Where the flat lead of a model-aircraft servo leaves the case, it needs protection from the metal edge, and a tug on it mustn't reach the solder joints inside. The end wall is 1.1 mm thick, with an opening 4.6 mm wide and 2.5 mm high; the part slides in from below before a cover closes that side. The lead is three wires side by side, each 1.1 mm across. Inside, a circuit board begins 1.35 mm from the wall, and outside the airframe leaves a space 6 mm wide and 2.5 mm deep. Vibration and some oil are normal; make 20,000 a year.

Grip, bending and vibration call for rubber, and NBR stands oil. It is compression moulded round a flat core pin that forms the slot.

The neck fills the opening exactly: 4.6 x 2.5 mm and 1.1 mm long. A flange at each end, 5.4 x 3.3 mm and 0.8 mm thick, overlaps the wall by 0.4 mm all round, which holds the part against a pull or a push. The inner flange stays 0.55 mm clear of the board.

The lead measures 3.3 x 1.1 mm, and the slot 3.05 x 0.85 mm. That squeeze of 0.25 mm each way passes a tug into the flange and the wall; the pull it holds is to be tested.

Outside, a nose 1.3 mm long tapers by 13° a side, so that it gets softer toward its tip and the lead bends gradually. With the flange it stands out 2.1 mm, within the 2.5 mm of space.

CAD program (CadQuery, mm):

```python
"""Lead grommet. Along z, from the outside of the end wall."""

import cadquery as cq

LENGTH = 35.5
BAY_X1 = 16.65
WIRE_D = 1.1
OUTLET_FLANGE_W, OUTLET_FLANGE_H, OUTLET_FLANGE, OUTLET_NOSE_L = 5.4, 3.3, 0.8, 1.3
OUTLET_NECK_W, OUTLET_NECK_H, OUTLET_GRIP = 4.6, 2.5, 0.25  # the slot is tighter than the lead, and takes a pull off the solder
OUTLET_WALL = LENGTH / 2 - BAY_X1

flange = (
    cq.Workplane("XY")
    .rect(OUTLET_FLANGE_W, OUTLET_FLANGE_H)
    .extrude(OUTLET_FLANGE)
    .edges("|Z")
    .fillet(0.4)
)
neck = cq.Workplane("XY").rect(OUTLET_NECK_W, OUTLET_NECK_H).extrude(-OUTLET_WALL)
nose = (
    cq.Workplane("XY", origin=(0, 0, OUTLET_FLANGE))
    .placeSketch(
        cq.Sketch().rect(OUTLET_NECK_W + 0.2, OUTLET_NECK_H + 0.2).vertices().fillet(0.8)
    )
    .extrude(OUTLET_NOSE_L, taper=13)
)
slot = (
    cq.Workplane("XY")
    .slot2D(3 * WIRE_D - OUTLET_GRIP, WIRE_D - OUTLET_GRIP)
    .extrude(OUTLET_FLANGE + OUTLET_NOSE_L, both=True)
)

grommet = (
    flange
    .union(neck)
    .union(flange.translate((0, 0, -OUTLET_WALL - OUTLET_FLANGE)))
    .union(nose)
    .cut(slot)
)

result = grommet
```
